A folded steel strip, 2 mm thick, closes the front of a guard on a machine table. One end of the strip is welded to a wall. The other end is a bare sheet edge that faces the operator's hands, and it can flex. Give it a stiff, blunt end.

With distances measured back from the strip's front and up from the table, the strip's outer face runs through (0, 0), (0, 160), (50, 250) and (72, 250) mm. Its two bends have an inside radius of 2 mm. Your part sits inside the strip, flush with its end, and is welded there before coating. Leave the space behind the strip open, since the loop of a moving cable chain, 80 mm in outer radius, comes to 40 mm from the front at a height of 142 mm. The table has one guard at each side, so 120 pieces are needed a year.

A flat rib across the strip's end stiffens it best, because it stands on edge to the way the strip flexes. I laser-cut it from 2 mm DC01, the same sheet as the strip, so the two weld evenly.

Its outer edge follows the strip's inner face, 2 mm inside the given line. At the two bends I round it to 4 mm, so it clears their 2 mm inside radius and seats on the flats. The inner edge runs parallel, 20 mm inside the strip's outer face. The rib itself is therefore 18 mm wide, and its inner edge stays 13 mm clear of the chain at the nearest place, on the slope.

From the side, the operator now meets a face 20 mm wide where there was a 2 mm edge. The part is flat and has no holes, so the same piece fits either guard.

CAD program (CadQuery, mm):

```python
"""Guard cheek."""

import math
import cadquery as cq

GUARD_T = 2
GUARD_H = 250
NOSE_KNEE = 160
NOSE_SLOPE = 50
NOSE_TOP = 72
CHEEK_W = 20


def nose_line(inset):
    """The strip's three faces, so far inside its outer face; x runs back from the strip's front, and y up from the table."""
    lean = math.atan2(NOSE_SLOPE, GUARD_H - NOSE_KNEE)
    knee, shoulder = inset * math.tan(lean / 2), inset * math.tan(math.pi / 4 - lean / 2)
    return [(inset, 0), (inset, NOSE_KNEE - knee), (NOSE_SLOPE + shoulder, GUARD_H - inset), (NOSE_TOP, GUARD_H - inset)]


foot, knee, shoulder, top = nose_line(GUARD_T)
inner = nose_line(CHEEK_W)
cheek = (
    cq.Workplane("XY")
    .polyline([foot, knee, shoulder, top, *inner[::-1]])
    .close()
    .extrude(GUARD_T / 2, both=True)
    .edges(
        cq.selectors.NearestToPointSelector((*knee, 0))
        + cq.selectors.NearestToPointSelector((*shoulder, 0))
    )
    .fillet(2 * GUARD_T)
)

result = cheek
```
